A small current transformer on a circuit board measures a 5 A load current that must pass once through its window. Make the conductor.

The window is a round hole 5 mm across and 10.2 mm long, with its axis 10 mm above the board. The conductor ends in two plated holes of 1.6 mm, 15.3 mm apart, one on each side of the transformer and in line with the axis. The board is 1.6 mm thick, and the ends are soldered from the far side. It has to be threaded through the window by hand in its finished form, before the pair goes onto the board. Three per controller, 60,000 a year.

Copper wire of 1.4 mm fits the 1.6 mm holes with room for solder. Its 1.54 mm² carries 5 A at 3.2 A/mm², and over 38 mm of wire it loses about 0.01 W.

The shape is a U made on a wire bender: two legs 15.3 mm apart and a bridge on the window's axis. The legs reach 3.5 mm below the board's top face, so 1.9 mm stands out for soldering.

Threading settles the bends. A corner has to pass a hole 5 mm wide and 10.2 mm long. With a 5 mm radius, the wire takes up 4.7 mm of the hole's width when the bend is halfway through. With a 2 mm radius it would need 6.0 mm and jam.

In place, the bends begin 2.5 mm inside the window's ends, and the wire still clears its edge by 0.8 mm.

The model, in FreeCAD:

```python
"""Primary link."""

import math

import FreeCAD as App
import Part
from FreeCAD import Vector

CT_AXIS_Z = 10
LINK_D, LINK_SPAN, LINK_R = 1.4, 15.3, 5
PIN_TAIL = 3.5

x = LINK_SPAN / 2
bend_x = x - LINK_R
bend_z = CT_AXIS_Z - LINK_R
d = LINK_R * math.sqrt(0.5)

path = Part.Wire([
    Part.LineSegment(Vector(-x, 0, -PIN_TAIL), Vector(-x, 0, bend_z)).toShape(),
    Part.Arc(
        Vector(-x, 0, bend_z),
        Vector(-bend_x - d, 0, bend_z + d),
        Vector(-bend_x, 0, CT_AXIS_Z),
    ).toShape(),
    Part.LineSegment(Vector(-bend_x, 0, CT_AXIS_Z), Vector(bend_x, 0, CT_AXIS_Z)).toShape(),
    Part.Arc(
        Vector(bend_x, 0, CT_AXIS_Z),
        Vector(bend_x + d, 0, bend_z + d),
        Vector(x, 0, bend_z),
    ).toShape(),
    Part.LineSegment(Vector(x, 0, bend_z), Vector(x, 0, -PIN_TAIL)).toShape(),
])
profile = Part.Wire([Part.makeCircle(LINK_D / 2, Vector(-x, 0, -PIN_TAIL))])
link = path.makePipeShell([profile], True, False)

result = link
Part.show(result)
```
